In an artificial thumb the motor and worm ride in the moving part and climb round a fixed gear. Design that gear, 120 a year. Datum: the hinge axis.

- Worm: hardened steel, single start, right-hand, module 0.5, 20° pressure angle, 6 mm pitch diameter, its thread thinned by 0.2 mm to 0.59 mm at that diameter, its axis 9.25 mm from the hinge and square to it, its end play 0.04 to 0.09 mm.
- Two steel pins in the fixed bracket hold the gear: 2.5 mm at the hinge, and 3 mm at 4.7 mm radius.
- With the thumb open, the 3 mm pin stands 50° round from the worm. Closing takes the worm 75° further from it.
- Width available: 6.6 mm between the hinge bushes, 6 mm at the teeth, but 5.3 mm where they dip into the worm's chamber.
- The gear enters through the front of a narrow housing, by a mouth 7 mm wide along the hinge and 12 mm high.
- Load: 3.7 N m static in the opening direction with the thumb locked; 1.15 N m when driven.
- Greased for life; little backlash wanted.

Centre distance and worm fix the pitch radius at 6.25 mm, so the teeth are spaced as 25 to a circle. Only 75° is used. I keep ten teeth, about two spare beyond each end of travel, and leave out the rest so that the gear passes into the housing.

Against a hard steel worm I choose hard-drawn phosphor bronze. The teeth are 5 mm wide, hobbed without backlash, then lapped against a worm. That gives 0.1 mm of backlash in the mesh and hollows the flanks to fit. Locked, they carry 3,700 / 6.25 = 590 N.

The hub is 6.4 mm wide, just inside the bushes. The slot for the outer pin, 3.03 mm wide and 3.1 mm long, breaks through the rim, but its 2.7 mm opening is narrower than the pin, which stays captive. Locked load presses the pin toward the solid, toothed side: 3,700 / 4.7 = 790 N, or 52 MPa over the 5 mm width. The pin first touches the slot's side along a line, and beds in by less than 0.005 mm to a band of 790 / (5 × 450) = 0.35 mm, which carries the load at the bronze's yield of 450 MPa.

The slot is there for the little backlash wanted. In a round 3.1 mm hole, 0.1 mm of play on the pin would be 0.1 × 6.25 / 4.7 = 0.13 mm at the teeth, which makes 0.23 mm with the mesh's 0.1 mm, or 2.1° at the hinge. The slot's 0.03 mm of play across is 0.03 × 6.25 / 4.7 = 0.04 mm at the teeth: that leaves 0.14 mm from slot and mesh, or 1.3°. Its length points at the hinge, and still takes up small errors in the pins' spacing. The worm's end play, up to 0.09 mm at the teeth, and the hinge pin's 0.03 mm of play in the gear come on top, with hole or slot.

The model, in FreeCAD:

```python
"""Thumb worm sector."""

from math import acos, atan2, cos, degrees, hypot, pi, radians, sin, tan

import FreeCAD as App
import Part
from FreeCAD import Vector

RUN = 0.03  # play of a pin in a reamed bore
MODULE, TEETH, PRESSURE_ANGLE, BACKLASH = 0.5, 25, 20, 0.1
WORM_PITCH_D, WHEEL_W, TOOTH_GAIN = 6, 5, 0.2  # the bronze teeth are thicker by the gain, and the steel thread thinner
WORM_LEAD = pi * MODULE
PITCH_R, WHEEL_R, WHEEL_ROOT_R = (MODULE * (TEETH + more) / 2 for more in (0, 2, -2.5))
CENTRES = PITCH_R + WORM_PITCH_D / 2
PIN_D = 2.5
DRIVE_R = 4.7
DRIVE_ANGLE = 320
SECTOR_HUB_D = 4.6
SECTOR_HUB_W = 6.4
SECTOR_CORE_R = 2.8
SECTOR_TAIL, SECTOR_NOSE = (360 / TEETH * gap for gap in (11.6, 21.4))  # ten teeth
PRONG_R = 5.6
PRONG_END = 352
THUMB_PIN_SLOT = (3 + RUN, 3.1)  # its width, and its length, which points at the hinge


def polar(r, angle, about=(0, 0)):
    return about[0] + r * cos(radians(angle)), about[1] + r * sin(radians(angle))


def outline(points, z=0):
    """A polygon face at height z."""
    corners = [Vector(x, y, z) for x, y in points]
    return Part.Face(Part.makePolygon([*corners, corners[0]]))


def rod_z(d, z0, z1, x=0, y=0):
    return Part.makeCylinder(d / 2, z1 - z0, Vector(x, y, z0))


DRIVE_PIN = polar(DRIVE_R, DRIVE_ANGLE)


def gap_flank(r, z, side):
    """The point at radius r and height z to which the hob cuts a tooth gap, or the worm laps it."""
    reach, slope, angles = acos(WHEEL_ROOT_R / r), tan(radians(PRESSURE_ANGLE)), []
    for k in range(-40, 41):
        swing = reach * k / 40
        along, below = r * sin(swing), CENTRES - r * cos(swing)
        for radius, wider, twist in ((below, 0, 2 * z / WORM_PITCH_D), (hypot(z, below), BACKLASH, atan2(z, below))):
            half_thread = (WORM_LEAD / 2 - TOOTH_GAIN + wider) / 2 - (radius - WORM_PITCH_D / 2) * slope
            angles.append(swing + (side * half_thread + MODULE / 2 * twist - along) / PITCH_R)
    return Vector(*polar(r, degrees(max(angles) if side > 0 else min(angles))), z)


def flank_edge(points):
    curve = Part.BSplineCurve()
    curve.interpolate(Points=points, Parameters=[0, 0.12, 0.3, 0.62, 1])
    return curve.toShape()


def toothed_disc():
    """A worm wheel whose flanks are hollow, and wrap the worm."""
    sections, heights, depth = [], (0.5, 0.9, 1.2, 1.7, WHEEL_W / 2 + 0.05), WHEEL_R + 0.2 - WHEEL_ROOT_R
    for z in (*(-z for z in heights[::-1]), 0, *heights):
        left, right = ([gap_flank(WHEEL_ROOT_R + share * depth, z, side) for share in (0, 0.08, 0.25, 0.6, 1)] for side in (-1, 1))
        sections.append(Part.Wire([
            flank_edge(left),
            Part.LineSegment(left[-1], right[-1]).toShape(),
            flank_edge(right),
            Part.LineSegment(right[0], left[0]).toShape(),
        ]))
    gap = Part.makeLoft(sections, True, False, False, 8)  # solid, smooth, open, up to degree 8
    gaps = [gap.rotated(Vector(0, 0, 0), Vector(0, 0, 1), (180 + 360 * i) / TEETH) for i in range(TEETH)]
    return rod_z(2 * WHEEL_R, -WHEEL_W / 2, WHEEL_W / 2).cut(gaps)


def sector(edge):
    """Teeth on a hub, from the tail round to the points of edge."""
    up = Vector(0, 0, 2 * WHEEL_W)
    open_side = outline([(0, 0), *edge, polar(20, 45), polar(20, 120), polar(20, SECTOR_TAIL)], -WHEEL_W).extrude(up)
    # what lies beyond the nose has no teeth
    beyond = outline([(0, 0), polar(20, SECTOR_NOSE), polar(20, 30)], -WHEEL_W).extrude(up)
    beyond = beyond.cut(rod_z(2 * PRONG_R, -WHEEL_W - 1, WHEEL_W + 1))
    gear = toothed_disc().cut(open_side).cut(beyond)
    gear = gear.fuse(rod_z(2 * SECTOR_CORE_R, -WHEEL_W / 2, WHEEL_W / 2)).removeSplitter()
    gear = gear.fuse(rod_z(SECTOR_HUB_D, -SECTOR_HUB_W / 2, SECTOR_HUB_W / 2)).removeSplitter()
    return gear.cut(rod_z(PIN_D + RUN, -SECTOR_HUB_W, SECTOR_HUB_W))


def thumb_sector_blank():
    return sector([polar(SECTOR_CORE_R, DRIVE_ANGLE + 90), polar(PRONG_R, PRONG_END), polar(20, PRONG_END)])


gear = thumb_sector_blank()
width, length = THUMB_PIN_SLOT
for aside in ((width - length) / 2, (length - width) / 2):  # two bores, so close that they make the slot
    gear = gear.cut(rod_z(width, -WHEEL_W, WHEEL_W, *polar(aside, DRIVE_ANGLE, DRIVE_PIN)))

result = gear
Part.show(result)
```
